Live terminals lie under this service lid on top of a welder's cabinet. It must lie flush, keep water out and open by 95°.

Datum: the hinge axis, 11 mm below the cabinet's top; distances run to the rear.
- The opening is 607 x 392 mm and ends 13 mm ahead of the axis. Leave about 2 mm all round.
- A ledge 20 mm below the top carries the closed lid at both sides.
- In front, a gutter's wall stands 16 mm ahead of the axis and its floor 15.5 below; the lid's heel swings in there.
- The hinges are 6 mm shoulder screws, one through each side.
- A foam seal 8 mm thick sticks under the lid and closes on an edge 7.5 mm below the top.
- A quarter-turn lock with a 22 mm body and flats 20 apart sits 560 mm back, 35 off the middle.
- An 80 N gas spring pushes on a channel welded underneath.
- An earth strap from the cabinet ends on an M5 stud, also welded underneath.
- 400 a year.

A shallow tray suits this: a flat top that lies flush, and four flanges that stiffen it and carry the hinges. It is laser-cut from 1.5 mm DC01, folded on all four edges and powder coated.

The top is 603 x 388 mm, which leaves 2 mm of gap all round. The flanges are 20 mm deep, so the lid rests on the ledge with its top level with the cabinet. The seal then has 7.5 - 1.5 = 6 mm of room and is squeezed by 2.

The 6.3 mm hinge holes are 11 mm from the front edge and 11 below the top. From there the lower front corner is √(11² + 9²) = 14.2 mm away, so it swings past the gutter's floor with 1.3 mm to spare. The upper corner is rounded by the fold and passes the gutter's wall by about 1.7.

The lock's hole has two flats 20.4 mm apart, which keep its body from turning with the key.

Painted hinges are no sure earth, and a loose live wire could touch the lid. So the M5 stud is welded on before painting and masked, and the strap must be on it before the welder is switched on. Stud and channel are parts of their own and are not in the program.

The part in CadQuery (millimetres):

```python
"""Lid. Its top is on z = 0 and x runs to the front; the hinge axis is at x = 189, z = -11."""

import cadquery as cq

WALL = 1.5
DEVICE_HOLE = 22.5
LATCH_FLATS = 20  # of a quarter-turn latch's M22 body
TOP_Z = 720
LID_X = (-403, 200)
LID_HALF = 194
LID_T = WALL
LID_DEPTH = 20
PIVOT_INSET = 11
PIVOT_X, PIVOT_Z = LID_X[1] - PIVOT_INSET, TOP_Z - PIVOT_INSET
PIVOT_HOLE = 6.3  # for shoulder screws of 6
LID_LATCH = (-371, -35)


def channel(length, width, t, height):
    """A sheet along x with a flange toward -z on each long side, its top at z = 0."""
    outer = (
        cq.Workplane("XY")
        .box(length, width, height, centered=(True, True, False))
        .translate((0, 0, -height))
        .edges("|X and >Z")
        .fillet(2 * t)
    )
    inner = (
        cq.Workplane("XY")
        .box(length, width - 2 * t, height - t, centered=(True, True, False))
        .translate((0, 0, -height))
        .edges("|X and >Z")
        .fillet(t)
    )
    return outer.cut(inner)


def tray(length, width, t, height):
    """A sheet with a flange on each edge. The flanges end at the bends, which leaves the corners open."""
    along = channel(length - 4 * t, width, t, height)
    across = channel(width - 4 * t, length, t, height).rotate((0, 0, 0), (0, 0, 1), 90)
    return along.union(across)


def latch_hole(at):
    """Its two flats keep the latch's body from turning."""
    flats = cq.Workplane("XY").center(*at).rect(LATCH_FLATS + 0.4, 2 * DEVICE_HOLE).extrude(3, both=True)
    return cq.Workplane("XY").center(*at).circle(DEVICE_HOLE / 2).extrude(3, both=True).intersect(flats)


pivot_holes = (
    cq.Workplane("XZ")
    .center(PIVOT_X, PIVOT_Z - TOP_Z)
    .circle(PIVOT_HOLE / 2)
    .extrude(LID_HALF + 3, both=True)
)

result = (
    tray(LID_X[1] - LID_X[0], 2 * LID_HALF, LID_T, LID_DEPTH)
    .translate((sum(LID_X) / 2, 0, 0))
    .cut(latch_hole(LID_LATCH))
    .cut(pivot_holes)
)
```
